- A shopping cart of up to 80 kg touches people and shelves with this part first, at 0.1 m/s.
- It sits round the edge of a 3 mm carrier plate whose top is 113 mm above the floor. The plate's rounded front is 468 mm wide and reaches 203 mm ahead of its widest line.
- A thin painted panel stands on the plate's edge, from 113 mm up.
- The plate moves 6 mm back and 4 mm to either side.
- Behind the band, two castor wheels swivel about upright axes 10 mm ahead of the widest line and 145 mm off centre. They sweep a radius of 78 mm at 68 mm above the floor, and are 100 mm high.
- Contact should begin about 75 mm above the floor or lower.
- Wet floors, scuffing. 100 a year.

At 0.1 m/s an 80 kg cart brings 0.4 J, which soft rubber can spread over a shin or a shelf's edge. One moulded piece wraps the whole front, 474 mm wide, so no joint can catch. The mould opens up and down, since nothing on the band is undercut.

The band is 45 mm high, from 68 to 113 mm. Its face draws in by 5 mm toward the bottom.

The castors decide the inside. Below 104 mm the wall stands only 8 mm in from the outline, which leaves about 5 mm to a swivelling wheel, and 1 after the full sway. Above the wheels there is room, so a ledge 6 mm thick reaches 22 mm inward at the front, under the carrier plate, and gives a broad face for adhesive. A thin rim beside the plate's edge, with 0.3 mm of play, centres the plate and ends flush with its top.

The model, in CadQuery:

```python
"""Bumper band. The front faces -x, the widest line lies at x = -590, and z = 0 is the floor."""

import math
import cadquery as cq

DRAFT = 3.5
BUMPER = (-796, -590, 237, 2.35)
BUMPER_Z, BUMPER_END_X, BUMPER_END_R = (68, 113), -588, 24
BAND_ROWS, BAND_WALL, BAND_LEDGE = [(68, 5), (73, 2.5), (85, 0.6), (113, 0)], 8, 22
CARRIER_T = 3
CARRIER_INSET = 3


def tan(degrees):
    return math.tan(math.radians(degrees))


def polar(r, degrees):
    return r * math.cos(math.radians(degrees)), r * math.sin(math.radians(degrees))


def eased(rows, count):
    """Rows at even steps on smooth curves through the given ones."""
    steps = [math.hypot(b[0] - a[0], max(abs(v - u) for u, v in zip(a[1:], b[1:]))) for a, b in zip(rows, rows[1:])]
    rates = [[(v - u) / h for u, v in zip(a, b)] for a, b, h in zip(rows, rows[1:], steps)]
    slopes = [rates[0], *([2 * p * q / (p + q) if p * q > 0 else 0 for p, q in zip(a, b)] for a, b in zip(rates, rates[1:])), rates[-1]]
    out = []
    for i in range(count):
        s, k = i * sum(steps) / (count - 1), 0
        while k < len(steps) - 1 and s > steps[k]:
            s, k = s - steps[k], k + 1
        t, h = s / steps[k], steps[k]
        out.append([(1 + 2 * t) * (1 - t) ** 2 * a + t * (1 - t) ** 2 * h * p + t * t * (3 - 2 * t) * b + t * t * (t - 1) * h * q
                    for a, b, p, q in zip(rows[k], rows[k + 1], slopes[k], slopes[k + 1])])
    return out


def full(degrees, n):
    """A point of the unit superellipse."""
    c, s = polar(1, degrees)
    r = (abs(c) ** n + abs(s) ** n) ** (-1 / n)
    return r * c, r * s


def bow(front, middle, half, n):
    """Plan section of the round front, with flanks that open to the rear by the draft."""
    arc = [(middle - (middle - front) * c, half * s) for c, s in (full(a, n) for a in range(-90, 91, 10))]
    flank = [middle + 36 * k for k in range(1, 5)]
    points = [*((x, -half) for x in flank[::-1]), *arc, *((x, half) for x in flank)]
    return [(x, y * (1 + (x - middle) * tan(DRAFT) / half)) for x, y in points]


def bumper_plan(z, inset):
    """The closed plan outline of the bumper at height z."""
    front, middle, half, n = BUMPER
    points = bow(front + inset, middle, half - min(inset, 6 + 0.65 * inset), n)
    return cq.Workplane("XY", origin=(0, 0, z)).spline(points, parameters=list(range(len(points)))).close()


def bumper_end(low, high, r_low):
    """Side view that rounds off the lower corners of the band's ends."""
    return (
        cq.Workplane("XZ")
        .moveTo(-850, low)
        .lineTo(BUMPER_END_X - r_low, low)
        .tangentArcPoint((BUMPER_END_X, low + r_low), relative=False)
        .lineTo(BUMPER_END_X, high)
        .lineTo(-850, high)
        .close()
    )


low, high = BUMPER_Z
skin = cq.Solid.makeLoft([bumper_plan(*row).val() for row in eased(BAND_ROWS, 7)])
band = (
    cq.Workplane(obj=skin)
    .intersect(bumper_end(low - 1, high + 1, BUMPER_END_R).extrude(300, both=True))
    .cut(bumper_plan(low - 1, BAND_WALL).extrude(high - CARRIER_T - 6 - (low - 1)))
    .cut(bumper_plan(low - 1, BAND_LEDGE).extrude(high - low + 2))
    .cut(bumper_plan(high - CARRIER_T, CARRIER_INSET - 0.3).extrude(CARRIER_T + 1))  # seat of the carrier
)

result = band
```
